The battery of a foam aircraft is held by a strap, and the strap would cut into foam. Design a hard base for it, in the floor of the battery bay.

The pack is 35 mm wide, 72 mm long, 24 mm high and weighs 112 g. It slides 28 mm lengthwise to set the balance, so the base should support it over about 100 mm. The bay's floor is 46 mm wide and 103 mm long and can be recessed by up to 2 mm; the top must end flush with it.

The strap is 15 mm wide and 1.2 mm thick. It passes under the base, crosswise, 0.5 mm ahead of its middle, through a channel 17 mm wide in the foam, and comes up on both sides of the pack. In a violent manoeuvre the pack lifts on it with 16 N.

Every gram counts. It stays dry. Quantity: 10,000 a year, and the size may change with the next pack.

A flat plate is enough, and laser-cut plywood suits it: stiff for its weight, easy to glue to foam, and free of tooling if the pack changes.

The plate is 35 x 100 x 1.5 mm, as wide as the pack, so the strap can run straight up both flanks. Two windows of 23 x 30 mm take out over a third of the area and bring it to about 2 g.

Between the windows a bridge 24 mm wide is left, and the 15 mm strap bears on that. Side rails of 6 mm and ends of 8 mm carry the pack wherever it slides.

Less the bridge's part over the strap's channel, about 1500 mm² is glued. Spread over all of it, the 16 N pull would be 0.01 MPa on the foam. But the plate is thin and the strap lifts it at the middle, so the glue beside the channel takes most of the pull. If the bridge's two glued strips, together 7 x 35 mm, took it alone, they would see about 0.07 MPa; moulded wing foam tears at roughly 0.2 MPa or more, so the bond holds. Corners are rounded by 3 mm outside and 4 mm in the windows, which spares the foam and the wood from sharp notches.

The model, in FreeCAD:

```python
"""Battery tray."""

import FreeCAD as App
import Part
from FreeCAD import Vector

TRAY_SIZE = (35, 100, 1.5)
TRAY_R = 3
TRAY_WINDOW = (23, 30)
TRAY_WINDOW_PITCH = 54
SIDES = (1, -1)


def tray_openings():
    """Centre, size and corner radius of the windows."""
    return [((0, s * TRAY_WINDOW_PITCH / 2), TRAY_WINDOW, 4) for s in SIDES]


def rounded_box(centre, size, height, radius):
    """Box on z = 0, centred in x and y, with rounded upright edges."""
    corner = Vector(centre[0] - size[0] / 2, centre[1] - size[1] / 2, 0)
    box = Part.makeBox(size[0], size[1], height, corner)
    upright = [e for e in box.Edges if abs(e.CenterOfMass.z - height / 2) < 1e-4]
    return box.makeFillet(radius, upright)


tray = rounded_box((0, 0), TRAY_SIZE[:2], TRAY_SIZE[2], TRAY_R)
for centre, size, radius in tray_openings():
    tray = tray.cut(rounded_box(centre, size, TRAY_SIZE[2], radius))

result = tray
Part.show(result)
```
